The sliding counterweight of an instrument arm needs an end piece that brings another 2.5 to 3 kg, with its centre within 25 mm of the joint between the two. The counterweight is 94 mm in diameter and ends in a spigot with an M40 x 1.5 thread, 14 mm long and bored to 26 mm. The rod on which it slides passes through that bore; its end, with a 24 mm washer and a screw head, reaches up to 30 mm beyond the joint and must stay reachable with a key. People brush past this end, and it is wiped with disinfectant. Fifty arms are built a year.

This is plain mass, so mild steel S235 does the job; paint protects it against disinfectant. It is turned from bar.

At 106 mm diameter and 44 mm length it holds about 350 cm³, or 2.7 kg. The mass is spread almost evenly, so the centre lies about 22 mm from the joint.

One end has the M40 x 1.5 thread, 14 mm deep, with a relief groove behind it so that the faces meet. It is screwed on with medium threadlocker, or people who brush past could work it loose until it falls. From there a 26 mm bore runs right through. It clears the 24 mm washer, lets a key in from outside, and keeps the screw head at least 14 mm below the outer face.

The free end, which people touch, is rounded to 7 mm; the edge at the joint has a small chamfer.

The model, in build123d:

```python
"""Trim weight. z runs along the rod toward the free end; the joint with the counterweight lies at z = 148."""

import math
from dataclasses import dataclass
from build123d import *

EDGE = 0.5
RELIEF = {1: 2, 1.25: 2, 1.5: 3.15, 1.75: 3.15}            # width of a thread's relief groove, by pitch
RING_D = 106
WEIGHT_SEAM = 148
WEIGHT_END = 192
WEIGHT_THREAD = 40
WEIGHT_THREAD_L = 14
WEIGHT_ROOM = 26


@dataclass(frozen=True)
class Round:
    """A corner of an outline that is rounded to this radius."""
    radius: float


@dataclass(frozen=True)
class Arc:
    """A corner of an outline that is reached along an arc; a positive radius turns clockwise."""
    radius: float


def outline(corners, plane=Plane.XY):
    """A closed sketch through (x, y) corners. A third item is a chamfer's size, a Round or an Arc."""
    points = [Vector(c[0], c[1]) for c in corners]
    path = []
    for k, (corner, here) in enumerate(zip(corners, points)):
        how = corner[2] if len(corner) > 2 else None
        back, ahead = (points[k - 1] - here).normalized(), (points[(k + 1) % len(points)] - here).normalized()
        if isinstance(how, Round):
            leg = how.radius / math.tan(math.acos(back.dot(ahead)) / 2)
            path += [(here + back * leg, 0), (here + ahead * leg, math.copysign(how.radius, back.cross(ahead).Z))]
        elif isinstance(how, Arc):
            path.append((here, how.radius))
        elif how:
            path += [(here + back * how, 0), (here + ahead * how, 0)]
        else:
            path.append((here, 0))
    with BuildSketch(plane) as sketch:
        with BuildLine():
            for (start, _), (end, radius) in zip(path[-1:] + path, path):
                if radius:
                    RadiusArc(start, end, radius)
                elif (end - start).length > 1e-6:
                    Line(start, end)
        make_face()
    return sketch.sketch


SECTIONS = []     # the turned sections of the pieces built so far


def half_section(*corners):
    """The sketch of a turned piece, from (diameter, z) corners."""
    SECTIONS.append(outline([(d / 2, *rest) for d, *rest in corners], Plane.XZ))
    return SECTIONS[-1]


def female_relief(d, pitch, end, way):
    """Corners of the groove that follows a female thread; way leads on into the bore."""
    return [(d, end), (d + 0.3, end), (d + 0.3, end + way * RELIEF[pitch])]


def turned(*corners):
    with BuildPart() as piece:
        revolve(half_section(*corners), Axis.Z)
    return piece.part


WEIGHT_SPIGOT = WEIGHT_SEAM + WEIGHT_THREAD_L

floor = WEIGHT_SPIGOT + RELIEF[1.5]

result = turned((WEIGHT_THREAD, WEIGHT_SEAM), (RING_D, WEIGHT_SEAM, 1.5), (RING_D, WEIGHT_END, Round(7)), (WEIGHT_ROOM, WEIGHT_END, EDGE), (WEIGHT_ROOM, floor),
              *female_relief(WEIGHT_THREAD, 1.5, WEIGHT_SPIGOT, 1)[::-1])
```
